When a cabinet lock releases its handle, the handle should swing out by itself and stay out, ready for the hand.

Take the handle's pivot as the datum, with the door upright.
- Pivot pin: 4.05 mm, running between two ears at least 8.5 mm apart.
- Fixed side: a slot in the spindle, 8 mm high and centred behind the pin. It begins 6 mm behind the pivot and ends 8.2 mm behind it.
- Moving side: the handle's inner face, 7.4 mm in front of the pivot when closed, free from the pivot to 20 mm down.
- Motion: 33° from closed to out.
- The weight of handle and key core pulls it back with about 85 N mm when out. Some friction must be overcome too.
- Indoors, lightly greased; 20,000 a year.

There is room round the pin itself, so I use a torsion spring of 1.3 mm music wire, phosphated against rust. The coil is 7.9 mm across outside and 5.3 mm inside, which clears the pin. Its 5.1 turns take up 8.2 mm of the 8.5 mm between the ears.

One leg, 7.6 mm long, stands in the spindle's slot against its end wall. The other, 16 mm long, lies on the handle's inner face and presses about 15 mm from the pivot.

I want 110 N mm with the handle out, a margin of nearly a third over the weight. The rate is about 4.4 N mm per degree, so it needs at least 25° of preload and gets 31°. Closing adds 33°, which gives about 280 N mm and 1,300 MPa in the wire, within what music wire of this size bears.

The model, in CadQuery:

```python
"""Lever spring, drawn as fitted and loaded, with the handle out.

Don't wind it to this shape: free, its long leg stands 31 degrees further out,
which makes 1813 degrees of coil instead of the 1844 drawn.
Z runs along the pivot's axis, X is up and Y points out of the door; the coil starts at Z = 0.
"""

import cadquery as cq

LIFT = 33
COIL_R, COIL_WIRE, COIL_PITCH, COIL_TURNS, COIL_LEGS, COIL_TILT = 3.3, 1.3, 1.35, 5, (7.6, 16), 13
COIL_WRAP = 360 * COIL_TURNS + 90 - LIFT - COIL_TILT
COIL_L = COIL_PITCH * COIL_WRAP / 360

helix = cq.Wire.makeHelix(COIL_PITCH, COIL_L, COIL_R)
coil = (
    cq.Workplane("XZ")
    .moveTo(COIL_R, 0)
    .circle(COIL_WIRE / 2)
    .sweep(cq.Workplane(obj=helix), isFrenet=True)
)

ends = sorted(coil.faces("%PLANE").vals(), key=lambda f: f.Center().z)
result = coil
for end, leg in zip(ends, COIL_LEGS):
    result = result.union(cq.Workplane(obj=cq.Solid.extrudeLinear(end, end.normalAt() * leg)))
```
